- Belly and arm undersides of a toy quadcopter; 100,000 a year.
- Datum: middle axis, ground z 0; u along, v across each diagonal arm (mm).
- Upper shell: conical seam, z 59.3 in the middle, falling 4.5°; 1.4 mm screws at u 81.5, v ±4.4 and at u 47.5; slot 1.4 x 1.8 at u 119.9.
- Drives: 3.2 spigots at u 81.5, v ±4.4, z 50.5; 0.9 wide outriggers at u 105, v ±12.8, z 49.3; gear Ø23 above z 41.8, its shaft's Ø3.2 head down to z 41.2; pinion at u 92 down to z 41.4.
- Lenses: 18 x 6.4 at u 68, seat z 50.
- Battery frame: seats z 52.4 at x ±22, y -15.5 and 17.
- Door: 37.4 x 48.6; Ø2.2 hinge pegs at x -16.4, z 42.1; latch barb, 12 wide at y 0, hooks over the floor's edge at z 40.9, out to x 20.
- Skids: Ø3.2 pegs at x ±23, y -22 and 6; screws at y -26.8 and 10.8; face z 40.
- Switch: 8.6 x 3.7 x 3.7 at (-7, 30.6, 55).
- Lift 0.5 N per arm; landing knocks.
- Presses: 150 MPa.

Nearly everything here is placed from above or screwed from below, so one ABS moulding drawn up and down can carry it all. Only the small hole in the nose needs a slide.

The wall is 0.9 mm. I expect about 145 MPa to fill it, so it can't be thinner on these presses. The 5 MPa in hand are less than my estimate is good for, so the filling must be simulated with the chosen ABS before the mould is cut. The melt enters at a pad under the belly, and a thicker lower corner of the tub leads it round the battery opening.

Posts of 4.9 mm rise to the shell screws, with wells for the heads below and 1.8 mm holes that allow for unlike shrinkage. A peg at each pod tip does the lining up. The two outer posts in each arm also seat a drive's spigots, and slotted forks on the cup walls take the outriggers, so a drive stands without being held.

Ribs run from the skid sockets into the tub's wall to spread a landing. Where tub and cups meet the arms' undersides, the wall is rounded with 0.5 mm outside and 1.4 mm inside. Holes in each cup's floor let air in under the gear and motor.

CAD program (build123d, mm):

```python
"""Lower shell."""

import functools
import math
from build123d import *

HEIGHT = 84
SHAFT_U = 105
ARMS = (315, 45, 135, 225)  # front left, rear left, rear right, front right, seen from above with the nose (-y) ahead
WALL = 0.9
DRAFT, SLIGHT = 1, 0.6
PLAY = 0.2  # between moulded pieces
LEAD_IN = 0.3
CORNER_R = 0.5  # in the corners between a shell's walls; the far side of a step takes one wall more
SEAM_Z, SEAM_FALL = 59.3, 4.5  # the seam lies on a cone: its height in the middle, its fall in degrees
POD_R = 14.6
LUG_U, LUG_D, LUG_H, LUG_PEG_D, LUG_PEG_H = 119.9, 3.2, 3, 1.2, 1.5
SEAM = [(25.2, 25.2, 45), (32, 19.3, 37), (39.5, 14.3, 29), (48, 10.7, 18), (57, 8.8, 8), (66, 8.2, 2),
        (75, 8.4, 0), (84, 9.4, 0), (92, 11.7, 0), (99, 13.9, 0), (SHAFT_U, POD_R, 0)]
KEEL = [(16, 7, 14, 0.6, 0.6), (16, 7, 16, 0.6, 0.6), (15, 7.2, 14, 0.6, 0.6), (11, 7.2, 10, 0.6, 0.6),
        (8.8, 6.8, 8, 0.6, 0.6), (8.2, 6.5, 8, 0.6, 0.6), (8.4, 6.2, 8, 0.6, 0.6), (9.4, 5.8, 8, 0.6, 0.6),
        (11.7, 5.2, 8, 0.6, 0.5), (13.9, 4.6, 8, 0.6, 0.4), (POD_R, 4.4, 8, 0.6, 0.36)]
BELLY_Z = 40
FLOOR_Z = BELLY_Z + WALL
TUB_W, TUB_R, TUB_DRAFT, TUB_EDGE, TUB_TOP = 60, 9, 15, 2.5, 58
TUB_INNER_EDGE = 4.3  # a thicker corner leads the melt round the battery opening
NOSE_HOLE_D, NOSE_HOLE_Z = 2, 50.5
CUP_R, CUP_LOBE_U, CUP_LOBE_R, CUP_DRAFT, CUP_EDGE, CUP_TOP = 13.5, 92, 6.3, 2, 1.5, 53
CUP_VENT_D, CUP_VENT_R = 4, 7
FOOT_D, FOOT_H, FOOT_R, FOOT_ANGLE = 1.8, 2, 11.5, 50
SPRUE_PAD_D, SPRUE_PAD = 3, (-26, 0)  # the sprue is cut off on this pad under the belly
SCREW_L = 6
PILOT_D = 1.1
HEAD_ROOM_D = 3.1
SHELL_CLEAR_D = 1.8
SHELL_PLAY = 0.4
BOSS_D, POST_D = 3.2, 4.9
PILOT_DEPTH = 5.6
NECK_U, NECK_V, NECK_SEAT = 81.5, 4.4, 48.9
ROOT_U, ROOT_SEAT, ROOT_JOINT, SPIGOT_H = 47.5, 54.4, 55.4, 0.6
MODULE = 0.4
PINION_TEETH = 9
GEAR_TEETH = 56
CENTRES = MODULE * (PINION_TEETH + GEAR_TEETH) / 2
MOTOR_U = SHAFT_U - CENTRES
DECK_Z = 50.5
OUTRIGGER_V, OUTRIGGER_Z, FORK_V, FORK_W, FORK_TOP = 12.8, 49.3, 12, 3.2, 50.8  # the drive's two outriggers lie in forks on the cup's wall
SKID_Y = -8
SKID_X = 23
SKID_PEG_Y = 14
SKID_PEG_D = 3.2
SKID_PEG_L = 4.5
SKID_TAB_Y = 18.8
SKID_TAB_T = 1.5
CELL = (26.4, 43.6, 9.6)  # pouch cell, over its tape and protection circuit
CELL_Z = 41.4
CELL_SWELL = 1.4  # a used cell is so much thicker; the battery frame over it leaves that room
BAY_W, BAY_L, DOOR_GAP, HEEL_GAP = 38.2, 49, 0.2, 0.4
HINGE_X = -16.4
HINGE_Z = 42.1
HINGE_PEG_D = 2.2
HINGE_PEG_L = 2.2
CRADLE_X = (HINGE_X - 2.4, HINGE_X + 3.4)
ROOF_Z = CELL_Z + CELL[2] + CELL_SWELL
FRAME_SCREWS = [(x, y) for x in (-22, 22) for y in (-15.5, 17)]
LENS_U = 68
LENS_L = 18
LENS_W = 6.4
LENS_SEAT = 50
LENS_WALL = 1
SWITCH = (8.6, 3.7, 3.7)
SWITCH_AT = (-7, 30.6, 55)
KNOB = 1.5
SWITCH_THROW = 2


def tan(degrees):
    return math.tan(math.radians(degrees))


def seam_z(r):
    return SEAM_Z - r * tan(SEAM_FALL)


def pin(d, z0, z1, at=(0, 0), draft=0.0):
    """A round of diameter d at z0 that runs to z1, and grows on its way by the draft."""
    base = Plane((*at, z0), z_dir=(0, 0, z1 - z0))
    return Solid.make_cone(d / 2, d / 2 + abs(z1 - z0) * tan(draft), abs(z1 - z0), base) if draft else Solid.make_cylinder(d / 2, abs(z1 - z0), base)


def block(xs, ys, zs, draft=0.0):
    """A block whose sides are as given at the first height, and lean outward by the draft toward the second."""
    (x0, x1), (y0, y1), grow = sorted(xs), sorted(ys), abs(zs[1] - zs[0]) * tan(draft)
    if not draft:
        return Solid.make_box(x1 - x0, y1 - y0, abs(zs[1] - zs[0]), Plane((x0, y0, min(zs))))
    rings = [Wire.make_polygon([(x0 - g, y0 - g, z), (x1 + g, y0 - g, z), (x1 + g, y1 + g, z), (x0 - g, y1 + g, z)]) for z, g in zip(zs, (0, grow))]
    return Solid.make_loft(rings, ruled=True)


def about(middle, width):
    return middle - width / 2, middle + width / 2


def egg(z, u0, r0, u1, r1):
    """The outline round a small circle at u0 and a larger one at u1."""
    sin = (r1 - r0) / (u1 - u0)
    cos = math.sqrt(1 - sin * sin)
    a, b, c, d = ((u - r * sin, side * r * cos, z) for u, r, side in ((u0, r0, 1), (u0, r0, -1), (u1, r1, -1), (u1, r1, 1)))
    return Wire([Edge.make_three_point_arc(a, (u0 - r0, 0, z), b), Edge.make_line(b, c), Edge.make_three_point_arc(c, (u1 + r1, 0, z), d), Edge.make_line(d, a)])


def from_middle(edge):
    return math.hypot((edge @ 0.5).X, (edge @ 0.5).Y)


def on_arms(*shapes):
    return [shape.rotate(Axis.Z, arm) for arm in ARMS for shape in shapes]


@functools.cache
def under_seam(lift=0.0):
    with BuildPart() as part:
        with BuildSketch(Plane.XZ):
            Polygon((0, 10), (200, 10), (200, seam_z(200) + lift), (20, seam_z(20) + lift), (0, seam_z(20) + lift), align=None)
        revolve()
    return part.part


@functools.cache
def over_seam(lift=0.0):
    with BuildPart() as part:
        add(pin(380, 20, 100))
        add(under_seam(lift), mode=Mode.SUBTRACT)
    return part.part


def eased(rows, before, after):
    """The rows, with one more on a smooth curve between each two."""
    rows = [before, *rows, after]
    halves = [tuple((9 * (b + c) - a - d) / 16 for a, b, c, d in zip(*rows[k:k + 4])) for k in range(len(rows) - 3)]
    return [row for pair in zip(rows[1:], halves) for row in pair] + [rows[-2]]


def bezier(poles, t):
    while len(poles) > 1:
        poles = [a + (b - a) * t for a, b in zip(poles, poles[1:])]
    return poles[0]


def flank(place, shape, wall, side):
    """Points on one section of a shell, from a little past the seam to the arm's ridge."""
    (u, v, heading), (reach, rise, lean, shoulder, crown) = place, shape
    sin, cos = math.sin(math.radians(heading)), math.cos(math.radians(heading))
    span, inset, rise = v / cos, wall / math.cos(math.radians(lean)), rise - wall
    poles = [Vector(inset, 0), Vector(inset + shoulder * rise * tan(lean), shoulder * rise), Vector(reach - crown * (reach - inset), rise), Vector(max(reach, span), rise)]
    start, short, ridge = -0.8 / (shoulder * rise), 0, 1
    for _ in range(45):
        t = (short + ridge) / 2
        short, ridge = (t, ridge) if bezier(poles, t).X < span else (short, t)
    points = [bezier(poles, start + (ridge - start) * k / 10) for k in range(11)]
    return [Vector(u - p.X * sin, v - p.X * cos, seam_z(math.hypot(u, v)) + side * p.Y) for p in points]


def cross(shapes, wall, side):
    """The X of a shell as a solid, above (side 1) or below (-1) the seam and a wall's thickness inside its skin."""
    (u1, v1, h1), (u2, v2, h2) = SEAM[1], SEAM[-2]
    rows = zip(eased(SEAM, (v1, u1, 90 - h1), (2 * SHAFT_U - u2, v2, h2)), eased(shapes, shapes[1], shapes[-2]))
    skin = Face.make_surface_from_array_of_points([flank(place, shape, wall, side) for place, shape in rows], tol=0.03, min_deg=3, max_deg=3)
    hem, base = skin.edges().sort_by(lambda edge: side * (edge @ 0.5).Z)[0], 54 - side * (10 + wall)
    skirt = Face.make_surface_from_curves(hem, Edge.make_spline([Vector((hem @ (k / 16)).X, (hem @ (k / 16)).Y, base) for k in range(17)]))
    pod = [Face.revolve(face.edges().sort_by(Axis.X)[-1], -90, Axis((SHAFT_U, 0, 0), (0, 0, 1))) for face in (skin, skirt)]
    faces = on_arms(*(half for face in (skin, skirt, *pod) for half in (face, face.mirror(Plane.XZ))))
    rim = [edge for edge in Shell(faces).edges() if abs((edge @ 0.5).Z - base) < 1e-3]
    return Solid(Shell([*faces, Face(Wire(rim))]))


def tub(wall):
    with BuildPart() as part:
        with BuildSketch(Plane.XY.offset(BELLY_Z + wall)):
            inset = wall * tan(45 - TUB_DRAFT / 2)
            RectangleRounded(TUB_W - 2 * inset, TUB_W - 2 * inset, TUB_R - inset)
        extrude(amount=TUB_TOP - BELLY_Z, taper=-TUB_DRAFT)
        fillet(part.faces().sort_by(Axis.Z)[0].edges(), TUB_INNER_EDGE if wall == WALL else TUB_EDGE - wall)
    return part.part


def cup(wall):
    with BuildPart() as part:
        extrude(Face(egg(BELLY_Z + wall, CUP_LOBE_U, CUP_LOBE_R - wall, SHAFT_U, CUP_R - wall)), CUP_TOP - BELLY_Z, dir=(0, 0, 1), taper=-CUP_DRAFT)
        fillet(part.faces().sort_by(Axis.Z)[0].edges(), CUP_EDGE - wall)
    return part.part


@functools.cache
def lower_body(wall=0.0):
    with BuildPart() as part:
        add(cross(KEEL, wall, -1))
        add([tub(wall), *on_arms(cup(wall))])
        fillet(part.edges(Select.NEW).filter_by(lambda edge: (edge @ 0.5).Z < seam_z(from_middle(edge))), CORNER_R + wall)
    return part.part


def lug(side):
    """The small boss at the tip of a pod, where a peg lines the shells up."""
    z = seam_z(LUG_U)
    return pin(LUG_D, z + side * LUG_H, z - side * 2 * LUG_PEG_H, (LUG_U, 0), 2 * DRAFT)


NECK_SCREWS = [(NECK_U, NECK_V), (NECK_U, -NECK_V)]
SKID_PEGS = [(x * SKID_X, SKID_Y + y * SKID_PEG_Y) for x in (1, -1) for y in (-1, 1)]
SKID_SCREWS = [(x * SKID_X, SKID_Y + y * SKID_TAB_Y) for x in (1, -1) for y in (-1, 1)]


def pointed(d, z0, z1, at=(0, 0), point=LEAD_IN):
    """A peg from z0 to z1, chamfered at z1."""
    shoulder = z1 - math.copysign(point, z1 - z0)
    return pin(d, z0, shoulder, at).fuse(pin(d, shoulder, z1, at, -45))


def oval(grow, z0, z1, u=0.0):
    """An upright prism on the lens's outline, wider all round by grow."""
    with BuildPart() as part:
        with BuildSketch(Plane.XY.offset(z0)):
            with Locations((u, 0)):
                SlotOverall(LENS_L + 2 * grow, LENS_W + 2 * grow)
        extrude(amount=z1 - z0)
    return part.part


def counterbores(grow=0.0):
    """What opens downward in the lower shell: the wells of the screw heads, and the skids' sockets and pilots."""
    wells = on_arms(*(pin(HEAD_ROOM_D + 2 * grow, seat + grow, BELLY_Z + 4, at, SLIGHT) for at, seat in [*((at, NECK_SEAT) for at in NECK_SCREWS), ((ROOT_U, 0), ROOT_SEAT)]))
    sockets = [pin(SKID_PEG_D + PLAY + 2 * grow, BELLY_Z + SKID_PEG_L + PLAY + grow, BELLY_Z - 1, at, SLIGHT) for at in SKID_PEGS]
    return wells + sockets + [pin(PILOT_D + 2 * grow, BELLY_Z + SCREW_L - SKID_TAB_T + 0.6 + grow, BELLY_Z - 1, at) for at in SKID_SCREWS]


def nose_hole():
    return Solid.make_cylinder(NOSE_HOLE_D / 2, 60, Plane((0, -TUB_W / 2 - 1.2, NOSE_HOLE_Z), z_dir=(0, -1, 0)))


@functools.cache
def make_lower_shell():
    (sx, sy, sz), (sw, sl, sh) = SWITCH_AT, SWITCH
    with BuildPart() as pocket:  # holds the switch
        add(block(about(sx, sw + PLAY + 2 * WALL), (sy - (sl + PLAY) / 2 - WALL, 40), (sz + 1, BELLY_Z), SLIGHT))
        add(block(about(sx, sw + PLAY), about(sy, sl + PLAY), (sz - sh / 2, HEIGHT)), mode=Mode.SUBTRACT)
        add(block(about(sx, sw - 1.8), (0, sy + sl / 2 - 0.1), (BELLY_Z - 1, HEIGHT), SLIGHT), mode=Mode.SUBTRACT)
        add(tub(WALL / 2), mode=Mode.INTERSECT)
    with BuildPart() as forks:  # carry the drive's outer end
        add(block(about(SHAFT_U, FORK_W), (FORK_V, POD_R), (FORK_TOP, BELLY_Z), SLIGHT))
        add([block(about(SHAFT_U, WALL + PLAY), (0, OUTRIGGER_V + PLAY / 2), (OUTRIGGER_Z, FORK_TOP), SLIGHT),
             block(about(SHAFT_U, WALL), (0, OUTRIGGER_V), (FORK_TOP - LEAD_IN - PLAY / 2, FORK_TOP + 1), 45)], mode=Mode.SUBTRACT)
        mirror(about=Plane.XZ)
    with BuildPart() as room:
        add(lower_body(WALL))
        add(over_seam())
        # posts for the shell screws, seats for the lenses, pegs at the tips, posts for the frame, sockets for the skids
        add(on_arms(*(pin(POST_D, DECK_Z, BELLY_Z, at, SLIGHT) for at in NECK_SCREWS),
                    pin(POST_D, ROOT_JOINT + SPIGOT_H, BELLY_Z, (ROOT_U, 0), SLIGHT),
                    oval(LENS_WALL + 0.05, BELLY_Z, LENS_SEAT, LENS_U),
                    pointed(LUG_PEG_D, seam_z(LUG_U) - 0.5, seam_z(LUG_U) + LUG_PEG_H, (LUG_U, 0))), mode=Mode.SUBTRACT)
        add(on_arms(*forks.part.solids()), mode=Mode.SUBTRACT)
        add([*(pin(BOSS_D, ROOF_Z, BELLY_Z, at, SLIGHT) for at in FRAME_SCREWS), pocket.part], mode=Mode.SUBTRACT)
        top = BELLY_Z + SKID_PEG_L + PLAY + WALL
        for (x, y), screw in zip(SKID_PEGS, SKID_SCREWS):  # ribs take a landing into the tub's wall
            add([pin(SKID_PEG_D + PLAY + 2 * WALL, top, BELLY_Z, (x, y), SLIGHT), pin(BOSS_D, top + 0.4, BELLY_Z, screw, SLIGHT),
                 block((x, 1.5 * x), about(y, WALL), (top, BELLY_Z), SLIGHT), block(about(x, WALL), (y, screw[1]), (top, BELLY_Z), SLIGHT)], mode=Mode.SUBTRACT)
        # cradles for the door's pegs
        cheeks = [(x, HINGE_X + side * (HINGE_PEG_D + PLAY) / 2) for x, side in zip(CRADLE_X, (-1, 1))]
        add([block(xs, (end * BAY_L / 2, end * (BAY_L / 2 + HINGE_PEG_L)), (BELLY_Z, HINGE_Z + 1)) for xs in cheeks for end in (1, -1)], mode=Mode.SUBTRACT)
    with BuildPart() as part:
        add(lower_body())
        feet = [(SHAFT_U + FOOT_R * math.cos(math.radians(FOOT_ANGLE)), side * FOOT_R * math.sin(math.radians(FOOT_ANGLE))) for side in (1, -1)]
        add(on_arms(lug(-1), *(pin(FOOT_D, BELLY_Z - FOOT_H, BELLY_Z + WALL / 2, at, 7 * DRAFT) for at in feet)))
        add(pin(SPRUE_PAD_D, BELLY_Z - FOOT_H, BELLY_Z + WALL / 2, SPRUE_PAD, 7 * DRAFT))
        add(room.part, mode=Mode.SUBTRACT)
        # the battery opening, the lens windows and the vents under the gears
        vents = [(SHAFT_U + CUP_VENT_R * math.cos(k * math.pi / 3), CUP_VENT_R * math.sin(k * math.pi / 3)) for k in range(6)]
        add([block((DOOR_GAP - BAY_W / 2 - HEEL_GAP, BAY_W / 2), about(0, BAY_L), (BELLY_Z - 1, FLOOR_Z + 1)),
             *on_arms(oval(0.1, BELLY_Z, LENS_SEAT + 1, LENS_U), *(pin(CUP_VENT_D, BELLY_Z - 1, FLOOR_Z + 1, at) for at in [*vents, (SHAFT_U, 0), (MOTOR_U, 0)]))], mode=Mode.SUBTRACT)
        add(counterbores(), mode=Mode.SUBTRACT)
        add([*on_arms(*(pin(SHELL_CLEAR_D, NECK_SEAT - 1, ROOT_JOINT + 1, at) for at in [*NECK_SCREWS, (ROOT_U, 0)])),
             *(pin(PILOT_D, ROOF_Z + 1, ROOF_Z - PILOT_DEPTH - 0.1, at) for at in FRAME_SCREWS)], mode=Mode.SUBTRACT)
        add(on_arms(*(pin(BOSS_D + PLAY, DECK_Z - SPIGOT_H, DECK_Z + 0.1, at) for at in NECK_SCREWS)), mode=Mode.SUBTRACT)  # seats for the drives' spigots
        add([*on_arms(pin(BOSS_D + SHELL_PLAY, ROOT_JOINT, ROOT_JOINT + 2, (ROOT_U, 0))), nose_hole(),
             block(about(sx, KNOB + SWITCH_THROW + 4 * PLAY), (sy, 42), (sz - KNOB / 2 - 0.3, sz + 5))], mode=Mode.SUBTRACT)
    return part.part


result = make_lower_shell()
```
